To take the play out of a roller guide, a part must press a fixed rail sideways with roughly 70 N before the rail's own screws are tightened, and do so again after wear, with those screws loosened first. From the channel's floor and the plane of the rail's inner face, the rail begins 6.5 mm up and has a 0.3 mm edge break, a heel in the same plane reaches from the floor to 1.5 mm, and the wall between them stands back 0.2 mm; three M2 x 6 screws at x 0 and ±15, 4.25 mm up, come through that wall, with their heads seated 4.5 mm behind the plane and each pulling 50 N. There is room for 44 mm of length, with 2.75 mm corners, and for 2.5 mm of thickness, a moving bracket passes 10 mm above the floor, and 500 are needed a year for dry indoor use.

A flat plate works as a lever here: its foot rests on the heel, its top on the rail, and the screws pull between them. With 150 N in all, the rail gets 150 x 2.75 / 5.3 = 78 N if it is flush with the heel, so that the plate bears on the two edges beside the gap. If the rail stands back a little, the plate touches it at its own top edge and gives 150 x 2.75 / 7.5 = 55 N. If the rail stands proud, the plate bears on the rail's lower edge and on the heel at the floor, and gives 150 x 4.25 / 6.8 = 94 N. So the 70 N is met only to within about a third.

The plate is 38 x 9 x 1.5 mm. At 9 mm high it overlaps the rail by 2.2 mm and stays 1 mm below the passing bracket. The 6 mm screws end flush with its inner face.

Stainless steel 304 sheet is laser-cut, then drilled and tapped M2. Steel suits threads that are only 1.5 mm long and get adjusted again. Bending between heel and rail gives at most about 22 MPa at the screw holes, so the thin sheet is strong enough.

CAD program (CadQuery, mm):

```python
"""Gib, drawn lying flat: y is the height above the channel's floor, and z = 0 is the face toward heel and rail."""

import cadquery as cq

GUIDE_Z = 15
CORNER_R = 0.4
RAIL_H = 6
RAIL_PITCH = 15
LEDGE_H = 7.5
RIB_H = GUIDE_Z - RAIL_H / 2
FLOOR_H = 5.5
GIB_L, GIB_H, GIB_T = 38, 9, 1.5
PRELOAD_X, PRELOAD_Z = [k * RAIL_PITCH for k in (-1, 0, 1)], (LEDGE_H + RIB_H) / 2

gib = (
    cq.Workplane("XY")
    .box(GIB_L, GIB_H, GIB_T, centered=(True, False, False))
    .edges("|Z")
    .fillet(CORNER_R)
    .faces(">Z")
    .workplane(origin=(0, 0, GIB_T))
    .pushPoints([(x, PRELOAD_Z - FLOOR_H) for x in PRELOAD_X])
    .hole(2)
)

result = gib
```
